- Ties a drone's landing leg to two level rails that meet at right angles. Datum: leg axis and the collar's lower face.
- Leg: 18 mm tube, upright, right through.
- Rails: 14 mm round bar with square-cut ends, tapped M5. One lies along x at height 27 mm, the other along y at 11 mm. Both end 12 mm from the leg's axis.
- Each rail's M5 x 35 screw comes from the far side, through collar and leg, and needs at least 10 mm in the rail.
- Hard landing: each rail pulls with about 260 N, and the tank adds 82 N downward.
- No welding. Fertiliser, mud.
- 1,600 a year.

Rails ending 12 mm from the axis on two sides suggest a 24 mm square block with a round hole: the same section from top to bottom. That is an extrusion. 1,600 pieces of 38 mm are only some 60 m a year, but the die is simple and leaves just sawing and two drilled holes, where a milled block would need boring and four faces. 6063-T6 extrudes cleanly and anodises well.

The bore is 18.3 mm, so the leg slides through and 2.85 mm of wall remains at the thinnest place. Corners of 5 mm leave flats exactly 14 mm wide, the full width of a rail's end.

The 5.5 mm cross holes sit at 27 and 11 mm, so the screws pass each other inside the leg. At 38 mm high, the block reaches 4 mm beyond the rails above and below. A 35 mm screw crosses 24 mm and leaves 11 mm in the rail.

The part in CadQuery (millimetres):

```python
"""Collar."""

import cadquery as cq

CLEAR = {3: 3.4, 4: 4.5, 5: 5.5, 6: 6.6}
BLOCK_W, BLOCK_ROUND = 24, 5  # the section's side and corner radius
COLLAR_Z, COLLAR_H, COLLAR_BORE = 249, 38, 18.3
SIDE_RAIL_Z = 276
END_RAIL_Z = 260

side_hole = (
    cq.Workplane("YZ")
    .center(0, SIDE_RAIL_Z - COLLAR_Z)
    .circle(CLEAR[5] / 2)
    .extrude(BLOCK_W, both=True)
)
end_hole = (
    cq.Workplane("XZ")
    .center(0, END_RAIL_Z - COLLAR_Z)
    .circle(CLEAR[5] / 2)
    .extrude(BLOCK_W, both=True)
)

result = (
    cq.Workplane("XY")
    .box(BLOCK_W, BLOCK_W, COLLAR_H, centered=(True, True, False))
    .edges("|Z")
    .fillet(BLOCK_ROUND)
    .faces(">Z")
    .workplane(origin=(0, 0, COLLAR_H))
    .hole(COLLAR_BORE)
    .cut(side_hole)
    .cut(end_hole)
)
```
